- Carries the electronics of a spraying quadcopter and ties its four arm sockets together across the top.
- Datum: the craft's axis, on the flat tops of the sockets, which point out at 45°, 135°, 225° and 315°.
- On each socket: a spigot 14 mm across and 2.5 mm high at 129 mm from the axis, and M4 threads below at 115 and 143 mm.
- At full load each arm pushes toward the middle with up to 2 kN.
- Units stuck on top: 54 x 72 mm at (0, 0), 34 x 46 at (-58, -18), 34 x 52 at (58, -15), 56 x 36 at (0, -88), and a 30 mm pedestal foot at (0, 90).
- Leads come up through grommets for 14 mm holes at (±54, ±54).
- Room: the body's wall is 155 mm out along each arm; 8 mm posts stand at (±64, ±135) and (±118, ±60).
- Damp air; 3,000 a year.

This is a flat part with many holes, so it is laser cut from 2 mm 5052-H32, tumbled and anodised against the damp.

A broad middle, 164 mm wide and 232 mm long, holds all five units. Four arms, 42 mm wide, reach out over the sockets to 150 mm and pass well clear of the posts.

The spigot holes are 14.6 mm and the screw holes 4.8 mm. That is 0.3 mm of play round each spigot and 0.4 mm round each screw, so under load the spigots bear before the screws do. Each spigot pushes on the inner edge of its hole: 2 kN on 14 x 2 = 28 mm² is about 71 MPa, well below this alloy's yield of about 190 MPa. Further in, at the inner screw hole, the arm carries 2 kN on (42.4 - 4.8) x 2 = 75 mm², about 27 MPa.

Strength is not the limit: the thin middle could buckle under a push from all four arms. The body shares that push, but how much has to be shown by a load test.

The model, in CadQuery:

```python
"""Avionics plate. It lies over the spigots of the four arm sockets, and takes the thrust's push across the top of the body."""

import cadquery as cq

ARM_ANGLES = (45, 135, 225, 315)  # front right, front left, rear left, rear right
CLEAR = {3: 3.4, 4: 4.5}
DECK_QUARTER, DECK_T = ((22, 116), (54, 84), (91, 121), (121, 91), (82, 52)), 2
SPIGOT_X, SPIGOT_D = 129, 14
DECK_WINDOWS = [(54, 54), (-54, 54), (-54, -54), (54, -54)]
DECK_WINDOW = 14
ROOT_SCREWS = (115, 143)


def mirrored(half):
    """The whole of an outline that is symmetric about x = 0."""
    return [*half, *((-x, y) for x, y in reversed(half))]


plate = (
    cq.Workplane("XY")
    .polyline(mirrored([*DECK_QUARTER, *((x, -y) for x, y in reversed(DECK_QUARTER))]))
    .close()
    .extrude(DECK_T)
    .edges("|Z")
    .fillet(8)
)
for x, d in ((SPIGOT_X, SPIGOT_D + 0.6), *((x, CLEAR[4] + 0.3) for x in ROOT_SCREWS)):
    plate = (
        plate.faces(">Z")
        .workplane(origin=(0, 0, 0))
        .polarArray(x, ARM_ANGLES[0], 360, 4)
        .hole(d)
    )
plate = plate.faces(">Z").workplane(origin=(0, 0, 0)).pushPoints(DECK_WINDOWS).hole(DECK_WINDOW)

result = plate
```
